- Cools a quadcopter's motor controller board from below: 40 W at lasting power, in air up to 35 °C, with about 50 K of rise allowed.
- The board, 50 mm wide and 62 mm long plus end tabs, has its underside 8.5 mm above a flat deck. A 2 mm soft thermal pad lies between board and sink.
- The board's upper face sheds heat too, from about 38 cm². Air moves from nose to tail at roughly 50 W/m²K.
- Four posts pass through on a 30.5 mm square about the centre, up to 6.5 mm across. The sink has nothing else to locate it.
- Room on the deck: 51.9 mm between nuts at the sides, 64 mm between posts at front and rear.
- The board's nuts press it down onto pad and sink.
- 2,000 a year.

Shedding 40 W at 50 K and 50 W/m²K takes 160 cm². The board's face gives 38, so the sink must find about 120 cm² in the 6.5 mm left under the pad.

Sixteen fins do it: 1 mm thick, 5.3 mm tall, under a 1.2 mm base. Over 60 mm of length they and the base between them offer close to 120 cm², holes deducted. They run from nose to tail with the air, and their tips stand on the deck, so the nuts can press the board down without bending the sink.

One constant section means an extrusion in 6063-T6, sawn to length and anodised. The 2 mm gaps are shallow enough for a sturdy die.

The fin pitch is 3.05 mm, a tenth of the post spacing. Each post then falls midway between two fins, and its 6.8 mm hole cuts only those two. The holes fit round the posts with 0.15 mm to spare and so locate the sink. At 46.75 mm wide it clears the nuts.

The model, in build123d:

```python
"""Heat sink. Under the speed controller, with its fins along the draught from the nose. The four posts locate it, and the board's nuts press the board down onto pad and sink."""

import math
from build123d import *

HEADS = {2: (3.8, 2, 1.5), 3: (5.7, 1.65, 2), 4: (7.6, 2.2, 2.5)}
PRESS_NUT_H = 1.5
BOTTOM_T = 3
ARM_T = 8
MIDDLE_T = 4
Z_BOTTOM = HEADS[3][1]  # the quadcopter stands on its bolt heads
Z_ARM = Z_BOTTOM + BOTTOM_T
Z_MIDDLE = Z_ARM + ARM_T
Z_DECK = Z_MIDDLE + MIDDLE_T
STACK_PITCH = 30.5  # standard M3 square of flight stacks
GROMMET_FLANGE = 3
STACK_SPACER_L = 4
Z_ESC = Z_DECK + PRESS_NUT_H + STACK_SPACER_L + GROMMET_FLANGE
FINS, FIN_T, FIN_PITCH, FIN_R, SINK_L, SINK_BASE_T, SINK_HOLE, GAP_PAD_T = 16, 1, STACK_PITCH / 10, 0.4, 60, 1.2, 6.8, 2
SINK_W, SINK_H = (FINS - 1) * FIN_PITCH + FIN_T, Z_ESC - GAP_PAD_T - Z_DECK
UP = (Align.CENTER, Align.CENTER, Align.MIN)


def square(pitch, y=0):
    return [(sx * pitch / 2, y + sy * pitch / 2) for sy in (-1, 1) for sx in (-1, 1)]


STACK_PLACES = square(STACK_PITCH)


def outline(corners):
    """A polygon of (x, y, corner radius)."""
    points, ends = [Vector(x, y) for x, y, _ in corners], []
    with BuildSketch() as sketch:
        with BuildLine():
            for k, (corner, (_, _, radius)) in enumerate(zip(points, corners)):
                back, on = (points[k - 1] - corner).normalized(), (points[(k + 1) % len(points)] - corner).normalized()
                reach = radius / math.tan(math.radians(back.get_angle(on) / 2))
                ends.append((corner + back * reach, corner + on * reach))
                if radius:
                    TangentArc(*ends[-1], tangent=-back)
            for k in range(len(ends)):
                Line(ends[k - 1][1], ends[k][0])
        make_face()
    return sketch.sketch.face()


def sink_section():
    """A base on fins that stand on the deck."""
    root, corners = SINK_H - SINK_BASE_T, []
    for k in range(FINS):
        x = k * FIN_PITCH - SINK_W / 2
        corners += [(x, root if k else SINK_H, FIN_R), (x, 0, FIN_R), (x + FIN_T, 0, FIN_R), (x + FIN_T, root if k < FINS - 1 else SINK_H, FIN_R)]
    return outline(corners)


shape = sink_section()
with BuildPart() as sink:
    with BuildSketch(Plane.XZ):
        add(shape)
    extrude(amount=SINK_L / 2, both=True)
    with Locations(*STACK_PLACES):
        Cylinder(SINK_HOLE / 2, SINK_H, align=UP, mode=Mode.SUBTRACT)

result = sink.part
```
